- Stands directly behind the heating coils of a furnace wall and closes the open backs of their grooves.
- The coils end 1 mm from this piece. Their wire reaches 1330 °C at full power. With the chamber above 1000 °C the controller gives only 60 %, and the wire stays at 1240 °C.
- Datum: the back plane of the grooved wall. The steel casing begins 65 mm behind it and runs at about 160 °C.
- A cheaper backing board, of the 1260 °C grade, fills whatever depth this piece leaves.
- Area to close: 300 mm long, from the front board to the back of the end wall, and 230 mm high, between the outer floor and roof boards.
- No load but its own weight; it is trapped by its neighbours.
- Two per furnace, 800 a year.

The cheaper board must not face wire at 1330 °C, so a layer of the 1430 °C grade goes between. The only real choice is its thickness.

I take 15 mm. On a straight line through the 65 mm, the joint behind it lies at 1330 − 1170 x 15 / 65 = 1060 °C. Fibre board conducts better when hot, so the true joint is hotter than that. If the board conducts five times as well at the wire as at the casing, the joint comes to about 160 + 0.85 x 1170 = 1160 °C. The backing's grade is a short shrinkage test; for steady work such board is good for about 1150 °C. Full power lasts only while the furnace heats up. In steady work above 1000 °C the wire is at 1240 °C and the joint at about 160 + 0.85 x 1080 = 1080 °C, some 70 K below that limit. A thicker liner would only put more of the dear board where the cheap one serves.

The rest is a plain rectangle of 300 x 230 mm, sawn from sheet. It has no holes or grooves: the flat face shuts all the coil grooves at once, and the boards around it hold it in place without screws or cement.

The model, in OpenSCAD:

```openscad
// Side liner. X = 0 is the middle of the chamber; the brief's datum is the plane X = HOT_X.
// Y runs to the rear of the furnace, Z up.

$fn = 96;

MOUTH = 75;
END_Y = 320;
WALLS_Y = 60;
HEATER_T = 25;
LINER_T = 15;
HEARTH_T = 40;
HOT_X = MOUTH + HEATER_T;
HOT_Z = MOUTH + HEARTH_T;
HOT_Y = END_Y + HEARTH_T;
LINER_X = HOT_X + LINER_T;

// A box between two corners.
module block(a, b) {
    translate(a) cube(b - a);
}

block([HOT_X, WALLS_Y, -HOT_Z], [LINER_X, HOT_Y, HOT_Z]);
```
